- One on each side of a rover, so two a year. It joins the beam that carries two wheels to the suspension's hub.
- Datum: pivot axis on the hub's flange face; u along the beam, v up, z toward the beam, in mm.
- Hub: flange 92 across, pilot 60 × 2. Six M8 screws come through it on a 76 circle, first at 30°, and it has radial slots for two 8 mm dowels at u = ±38.
- The shaft's end and its 45 mm locknut stand out to z = 13.
- Beam: flat wall 70 high. M8 screws at u = ±74 and ±148 and 6 mm dowels at u = ±111, all at v = 0.
- Loads: 440 N m about the pivot; 276 N m tipping the beam about its length.
- Visible, touched by hands. The deburring tumbler takes 300 mm.

The nut and shaft end set the thickness. At 14 mm they disappear in the plate's 60 mm bore, and the beam lies flat over them. The same bore centres the hub.

Tipping is the load to watch, because the beam's screws lie in one line. The plate is 60 mm high, so it gives them a 30 mm lever: 276 / 0.03 = 9.2 kN, or 2.3 kN for each of four M8. At 340 mm long it reaches past the outer screws.

Round the pivot it widens to 94 mm to back the hub's flange, with 20 mm radii into the straight part.

I mill it from 6061 plate. All M8 holes are threaded here, so no nuts are needed behind it. The dowels are pressed in. It is too long for the tumbler, so the mill cuts a 0.3 mm chamfer round both faces.

The part in FreeCAD (millimetres):

```python
"""Pivot plate."""

import math
import FreeCAD as App
import Part
from FreeCAD import Vector

SIDES = (-1, 1)
LEAD_IN = 0.5
PRESS = 0.02
EDGE_BREAK = 0.3  # the chamfer on cut edges that a hand meets


def circle_of(count, pcd, first=0):
    """Evenly spaced points on a pitch circle."""
    return [(pcd / 2 * math.cos(a), pcd / 2 * math.sin(a)) for a in (math.radians(first + 360 * k / count) for k in range(count))]


def both(*values):
    return sorted({s * v for v in values for s in SIDES})


PIVOT_PLATE = (340, 60, 14)
HUB_FLANGE_D = 92
HUB_PILOT = 60
HUB_SCREWS, HUB_DOWELS, HUB_DOWEL = circle_of(6, 76, 30), circle_of(2, 76), (8, 20)
ACCESS_AT = both(74, 148)
BEAM_DOWEL_AT = both(111)


def drill(spots, d, depth):
    """Cutters for holes from the underside up."""
    return [Part.makeCylinder(d / 2, depth, Vector(x, y, 0)) for x, y in spots]


def seat(spots, d, depth, edge=LEAD_IN):
    """Cutters for bores with a lead-in."""
    cones = [Part.makeCone(d / 2 + edge, d / 2 - 1, edge + 1, Vector(x, y, 0)) for x, y in spots]
    return drill(spots, d, depth) + cones


def rounded(points):
    """A polygon with round corners; each point brings its own radius."""
    corners = []
    for k, (x, y, r) in enumerate(points):
        p = Vector(x, y, 0)
        before = (Vector(*points[k - 1][:2], 0) - p).normalize()
        after = (Vector(*points[(k + 1) % len(points)][:2], 0) - p).normalize()
        half_turn = (math.pi - before.getAngle(after)) / 2
        setback = r * math.tan(half_turn)
        middle = (before + after).normalize() * (r / math.cos(half_turn) - r)
        corners.append((p + before * setback, p + middle, p + after * setback))
    edges = []
    for k, (start, mid, end) in enumerate(corners):
        edges.append(Part.Arc(start, mid, end).toShape())
        edges.append(Part.LineSegment(end, corners[(k + 1) % len(corners)][0]).toShape())
    return Part.Face(Part.Wire(edges))


PIVOT_PLATE_OUTLINE = [(i * u, i * v, r) for i in SIDES for u, v, r in (
    (PIVOT_PLATE[0] / 2, -PIVOT_PLATE[1] / 2, 6), (PIVOT_PLATE[0] / 2, PIVOT_PLATE[1] / 2, 6), (62, PIVOT_PLATE[1] / 2, 20), (30, HUB_FLANGE_D / 2 + 1, 20), (-30, HUB_FLANGE_D / 2 + 1, 20), (-62, PIVOT_PLATE[1] / 2, 20))]

part = rounded(PIVOT_PLATE_OUTLINE).extrude(Vector(0, 0, PIVOT_PLATE[2]))
# The outer edges of the first and last face along Z
outlines = [e for e in part.Edges if e.BoundBox.ZLength < 1]
part = part.makeChamfer(EDGE_BREAK, outlines)

cutters = seat([(0, 0)], HUB_PILOT, PIVOT_PLATE[2])
cutters += drill(HUB_SCREWS + [(u, 0) for u in ACCESS_AT], 8, PIVOT_PLATE[2])
cutters += drill([(u, 0) for u in BEAM_DOWEL_AT], 6 - PRESS, PIVOT_PLATE[2])
cutters += drill(HUB_DOWELS, HUB_DOWEL[0] - PRESS, PIVOT_PLATE[2])

result = part.cut(cutters)
Part.show(result)
```
